- Rod and piston of a hydraulic cylinder that draws an injection unit against the mould. The rod stands still and the cylinder moves.
- Datum: the end face of a fixed 60 mm tie bar, with an M36 thread 60 mm deep.
- Cylinder, fully back: its gland lies from 560 to 660 mm behind the datum, and its 80 mm bore from 660 to 1,270 mm. It travels 550 mm toward the datum. Behind the bore, a 60 mm hole leads to its rear end, 1,870 mm behind the datum, which a screwed cap shuts.
- Gland: 50 mm bore with a lip seal, pushed on over the rod's front end.
- The rod enters the cylinder through an M90 x 2 thread.
- Piston seal: bought, 80 x 68 x 32 mm, with its own guide rings.
- Load: two cylinders must pull 110 kN together at 180 bar; peaks reach 215 bar.
- 240 a year.

Two cylinders must pull 110 kN at 180 bar. With an 80 mm bore and a 50 mm rod the ring area is 3,063 mm², which gives 55 kN each.

Piston and rod are one piece of 42CrMo4, turned from bar, so no joint between them can loosen or leak. The 79.4 mm piston still passes the M90 thread at the cylinder's mouth. It is 60 mm long, which leaves 550 mm of travel in the 610 mm bore. The seal's groove, 32 mm wide, sits in its middle, and 0.3 mm all round keeps the metal off the bore while the guide rings carry.

The rod is ground to 49.94 mm and chromed for the gland's seal. Its front edge tapers to 47 mm over 5 mm, so that the lips slide on undamaged.

An M36 stud 50 mm long joins it to the tie bar. At 215 bar the 30 mm thread relief sees 65,900 / 707 = 93 N/mm².

The rod itself offers no hold while this joint is tightened. The gland has to go on first, and it later sweeps the rod to within 10 mm of the tie bar, so the chrome can take neither flats nor the marks of a wrench. The piston's rear face therefore has a hexagon socket, 19 mm across flats and 20 mm deep, for a long key through the cylinder's rear end with the cap off. From there to the piston it is 1,150 mm with the cylinder fully back, and 600 mm with it fully forward.

The model, in FreeCAD:

```python
"""Carriage rod."""

import FreeCAD as App
import Part
from FreeCAD import Vector

X = Vector(1, 0, 0)


def stud(size, length, pitch):
    """The start of a turned profile: a threaded end with chamfer and relief, up to a shoulder at 0."""
    core = size - round(1.5 * pitch, 1)
    return [(-length, core), ((size - core) / 2 - length, size), (-2 * pitch, size), (-2 * pitch, core), (0, core)]


def shifted(profile, by):
    return [(at + by, d) for at, d in profile]


def turned(profile):
    """A solid of revolution about x through (position, diameter)."""
    rows = [(profile[0][0], 0), *profile, (profile[-1][0], 0)]
    corners = [Vector(at, 0, d / 2) for at, d in rows]
    face = Part.Face(Part.makePolygon(corners + corners[:1]))
    return face.revolve(Vector(0, 0, 0), X, 360)


def ring_room(inside, outside, start, end):
    """A groove of rectangular section."""
    base = Vector(start, 0, 0)
    ring = Part.makeCylinder(outside / 2, end - start, base, X)
    return ring.cut(Part.makeCylinder(inside / 2, end - start, base, X))


def hexagon(flats, start, end):
    """A hexagonal prism along x."""
    half, corner = flats / 2, flats / 3 ** 0.5
    points = [(half, -corner / 2), (half, corner / 2), (0, corner), (-half, corner / 2), (-half, -corner / 2), (0, -corner)]
    corners = [Vector(start, y, z) for y, z in points]
    return Part.Face(Part.makePolygon(corners + corners[:1])).extrude(Vector(end - start, 0, 0))


FEED_X = 1950
TUBE_NOSE = 75
CARRIAGE_BORE, CARRIAGE_ROD_D, CARRIAGE_PISTON_L = 80, 50, 60
PLUG_L = 45
TIE_X = 1260
TIE_THREAD, TIE_PITCH = 36, 4
TIE_SOCKET = 60
TUBE_FRONT = FEED_X - TUBE_NOSE
ROD_SEAL, CARRIAGE_SEAL = (CARRIAGE_ROD_D - 0.06, 60, 8), (68, CARRIAGE_BORE, 32)  # inside, outside, width
LAND_PLAY = 0.6
KEY_FLATS, KEY_DEPTH = 19, 20  # the socket in the piston's rear face, to tighten the stud by
CARRIAGE_SEAL_X = TUBE_FRONT + PLUG_L + 14
CARRIAGE_ROD = [*stud(TIE_THREAD, TIE_SOCKET - 10, TIE_PITCH), (0, CARRIAGE_ROD_D - 3), (5, ROD_SEAL[0]),
                *shifted([(0, ROD_SEAL[0]), (0, CARRIAGE_BORE - LAND_PLAY), (CARRIAGE_PISTON_L - 2, CARRIAGE_BORE - LAND_PLAY), (CARRIAGE_PISTON_L, CARRIAGE_BORE - 2)], TUBE_FRONT + PLUG_L - TIE_X)]


def seal_room(seal, x):
    """Inside, outside, start and end of a seal's groove."""
    inside, outside, width = seal
    return inside, outside, x, x + width


rod = turned(CARRIAGE_ROD)
rod = rod.cut(ring_room(*seal_room(CARRIAGE_SEAL, CARRIAGE_SEAL_X - TIE_X)))
back = CARRIAGE_ROD[-1][0]
rod = rod.cut(hexagon(KEY_FLATS, back - KEY_DEPTH, back))

result = rod
Part.show(result)
```
